This is the chassis plate of a 100 kg wheeled robot; its whole weight passes through it to four wheels. Datum: the plate's centre, x forward. Six a year, indoors.

- Wheel modules below, at (±157, ±150): M5 threads on a 66 mm square. A 38 mm encoder ring on each axis and a 32 mm motor 63 mm further outboard rise through the plate; the encoder's reader reaches 33 mm inboard.
- Posts above, M6: (±80, ±220), (113, -35), (113, -95), (229, -7), (229, -123).
- Battery hangers below, M6: (±25, ±195).
- Battery plugs, 20 mm: x = 30, y = ±31.1, ±93.3, ±155.5.
- 80 mm fans above: (-184, ±45), M4 on a 71.5 mm square.
- Isolator above: (195, 35), M3 at y ±26 from there; its 36 mm handle passes through.
- Cover lugs below, M4: (102, ±243), (-6, ±243), (±233, ±65).
- The covers leave 490 x 510 mm, corners 55.

Nearly everything here is a hole in one plane, so the plate is laser-cut from 6061, and the small threads are drilled and tapped afterwards. It measures 486 x 506 mm, 2 mm clear of the covers all round.

The thickness is set by stiffness. Take the full 1,000 N at the middle of the 314 mm between front and rear wheels, and the section through the six plug holes, 350 mm net. At 12 mm it sees 78 N m / 8,400 mm³ = 9 MPa and sags about 0.2 mm. At 8 mm it would sag over three times as much, and the tall body above magnifies any tilt.

Each wheel module gets one slot of 46 x 120 mm, which passes encoder, reader and steering motor together. The plug holes are 26 mm and the fan openings 76 mm. Posts, hangers and modules get clearance holes; fans, isolator and cover lugs screw into threads in the plate itself, so no nuts are needed.

The part in CadQuery (millimetres):

```python
"""Lower plate. x and y run from its centre, z from the floor: its underside lies at 208."""

import cadquery as cq

TORSO_X = 180
TORSO_Y = -65
WHEEL_X, WHEEL_Y = 157, 150  # as far to the ends as the modules can swing inside the skirt
CLEARANCE = {2: 2.4, 2.5: 2.9, 3: 3.4, 4: 4.5, 5: 5.5, 6: 6.6}
BASE_L = 500
BASE_W = 520
BASE_R = 60
SKIN = 5
SEAM_X = 48  # where the front and rear covers meet
WINDOW_X = 54
PLATE_GAP = 2
LOWER_Z = 208
LOWER_T = 12
LOWER_TOP = LOWER_Z + LOWER_T
POST_X = 80
POST_Y = 220
BED_POSTS = ((-67, 30), (-67, -30), (49, 58), (49, -58))  # about the torso's axis
BLOCK_HOLE = 12
BATTERIES = 6
BATTERY_PITCH = 62.2
HANGERS = ((25, 195), (-25, 195), (25, -195), (-25, -195))
FAN = 80
FAN_PITCH = 71.5
FANS = ((-184, 45), (-184, -45))
ISOLATOR_EARS = 52
ISOLATOR_HANDLE = 36
ISOLATOR_AT = (195, 35)
STEER_SCREWS = ((-33, 33), (-33, -33), (33, 33), (33, -33))

POSTS = [(j * POST_X, k * POST_Y) for j in (1, -1) for k in (1, -1)] + [(TORSO_X + x, TORSO_Y + y) for x, y in BED_POSTS]
MODULES = [(j * WHEEL_X, k * WHEEL_Y) for j in (1, -1) for k in (1, -1)]
MODULE_HOLES = [(x + u, y + v) for x, y in MODULES for u, v in STEER_SCREWS]
BATTERY_Y = [(k - (BATTERIES - 1) / 2) * BATTERY_PITCH for k in range(BATTERIES)]
BATTERY_PLUG_X = 30
FAN_SCREWS = [(j * FAN_PITCH / 2, k * FAN_PITCH / 2) for j in (1, -1) for k in (1, -1)]
FAN_HOLES = [(x + u, y + v) for x, y in FANS for u, v in FAN_SCREWS]
INSIDE_X, INSIDE_Y = BASE_L / 2 - SKIN, BASE_W / 2 - SKIN

# screws into the cover blocks, on the sides and the ends
BLOCK_HOLES = [(x, k * (INSIDE_Y - BLOCK_HOLE)) for x in (SEAM_X + WINDOW_X, SEAM_X - WINDOW_X) for k in (1, -1)]
BLOCK_HOLES += [(j * (INSIDE_X - BLOCK_HOLE), y) for j in (1, -1) for y in (65, -65)]

ISOLATOR_SCREWS = [(ISOLATOR_AT[0], ISOLATOR_AT[1] + k * ISOLATOR_EARS / 2) for k in (1, -1)]

INSET = SKIN + PLATE_GAP

module_openings = (
    cq.Workplane("XY", origin=(0, 0, LOWER_Z))
    .rarray(2 * WHEEL_X, 2 * (WHEEL_Y + 22), 2, 2)
    .rect(46, 120)
    .extrude(LOWER_T)
    .edges("|Z")
    .fillet(12)
)

plate = (
    cq.Workplane("XY", origin=(0, 0, LOWER_TOP))
    .rect(BASE_L - 2 * INSET, BASE_W - 2 * INSET)
    .extrude(-LOWER_T)
    .edges("|Z")
    .fillet(BASE_R - INSET)
    .cut(module_openings)
    .pushPoints(FANS)
    .hole(FAN - 4)
    .pushPoints([(BATTERY_PLUG_X, y) for y in BATTERY_Y])
    .hole(26)
    .pushPoints([ISOLATOR_AT])
    .hole(ISOLATOR_HANDLE + 2)
    .pushPoints([*POSTS, *HANGERS])
    .hole(CLEARANCE[6])
    .pushPoints(MODULE_HOLES)
    .hole(CLEARANCE[5])
    .pushPoints([*BLOCK_HOLES, *FAN_HOLES])
    .hole(4)
    .pushPoints(ISOLATOR_SCREWS)
    .hole(3)
)

result = plate
```
